Painted and aluminium work must not be marked by a clamp's steel pressure pad, so the pad wears a cover that the welder pulls off by hand near hot welds and pushes back on afterwards. From the pad's flat front face, the disc is 19 mm across with R0.4 corners and a rim 1.2 mm thick, behind which it slopes back to a 10 mm neck over 2.3 mm. The cover carries 2.5 kN between pad and work, and 5,000 are needed a year.

The cover has to stretch over the rim, take 2,500 / 260 = 9.6 MPa on the disc's 18.2 mm flat and leave no marks. HDPE does this: it is soft against paint and metal, yet its yield is well above that pressure.

A 1.4 mm floor lies between pad and work, and a skirt brings the whole depth to 5.5 mm. Inside the skirt a bead 0.4 mm high snaps behind the rim. It stretches by about 4% to pass, little enough for HDPE to strip off a mould's core without moving parts. With a front face square to the axis, the bead would catch on the core and shear, so that face slopes at 45°, from the bore 1.2 mm behind the floor's inner face to the bead's crest 1.6 mm behind it. It starts level with the back of the pad's rim, so the cap still seats fully. From the bead the bore widens over 2.5 mm to the mouth, a long lead-in that centres the cap when it is pushed on.

Apart from the bead, the skirt is 1.1 to 1.25 mm thick, close to the floor, so the part cools evenly. The outside is 21.5 mm at the mouth with 1.5° of draft, and the front edge is rounded to R0.8 so that it doesn't dig into the work.

CAD program (CadQuery, mm):

```python
"""Pad cap. A bead with a long lead-in snaps behind the pad's rim.

z = 0 is the centre of the pad's ball joint, 8.5 behind the pad's front face; +z points to the work.
"""

from math import radians, tan
import cadquery as cq

PAD_D = 19
PAD_RIM = 1.2
PAD_Z = 8.5
CAP_D, CAP_L, CAP_FLOOR, CAP_R, CAP_DRAFT = 21.5, 5.5, 1.4, 0.8, 1.5
CAP_BEAD = 0.4

# The bead's front face slopes at 45 degrees, so that the cap strips off the mould's core
face, seat, bead = PAD_Z + CAP_FLOOR, PAD_D / 2, PAD_Z - PAD_RIM
mouth = face - CAP_L
cap = (
    cq.Workplane("XZ")
    .polyline([(0, PAD_Z), (seat, PAD_Z), (seat, bead), (seat - CAP_BEAD, bead - CAP_BEAD), (seat, mouth),
               (CAP_D / 2, mouth), (CAP_D / 2 - CAP_L * tan(radians(CAP_DRAFT)), face), (0, face)])
    .close()
    .revolve(360, (0, 0), (0, 1))
    .faces(">Z").edges().fillet(CAP_R)
)

result = cap
```
